On the end of a hollow pivot in a robot's bend joint, two things must be kept from coming out: a bearing's inner ring and a plastic cable sleeve. The ring, 80 mm bore and 87 mm outside, is pressed on the pivot and ends 0.2 mm below the pivot's end face; the bearing's fixed outer ring starts at 93 mm. The sleeve's collar, 44 mm across and flush with the end face, has to be held down while it squeezes a 4 mm rubber ring by 0.8 mm. Cables leave through the sleeve's 33 mm mouth. Six M6 screws on a 28 mm radius come through the pivot's end from above and hold the pivot itself. A fixed plate with a 94 mm opening surrounds this part, and a cable bracket stands on top of it. We build 1,200 a year.

One washer-like disc can do both jobs, because the pivot's six long screws already pass here. I cut it from 3 mm stainless 304 and tumble it, so that no burr meets the cables.

The outside is 85 mm. That reaches 2.5 mm over the inner ring and stays 4 mm short of the fixed outer ring, and leaves 4.5 mm to the plate around it. The bore is 39 mm: it overlaps the sleeve's 44 mm collar by 2.5 mm all round and keeps 3 mm away from the mouth where the cables come out.

Six 6.6 mm holes lie on the 28 mm radius, with about 5 mm of metal to the bore. The disc rests on the pivot's end face, so the screws clamp steel on steel. The press fit holds the bearing ring, and the disc limits any creep to 0.2 mm.

The part in build123d (millimetres):

```python
"""Inner ring keeper."""

import math
from build123d import *

def polar(r, angle, x=0, y=0):
    return x + r * math.cos(math.radians(angle)), y + r * math.sin(math.radians(angle))


def circle_of(r, count, start=0):
    return [polar(r, start + 360 * k / count) for k in range(count)]


free = {4: 4.5, 6: 6.6, 8: 9, 12: 13.5}  # clearance holes
pivot_collar = 85
pivot_bore = 38
pivot_screws = circle_of(28, 6)
keeper_thick = 3


def disc(d):
    return Face(Wire.make_circle(d / 2))


face = disc(pivot_collar)
thick = keeper_thick
holes = [(pivot_bore + 1, [(0, 0)]), (free[6], pivot_screws)]

with BuildPart() as part:
    with BuildSketch():
        add(face)
        for d, places in holes:
            with Locations(*places):
                Circle(d / 2, mode=Mode.SUBTRACT)
    extrude(amount=thick)

result = part.part
```
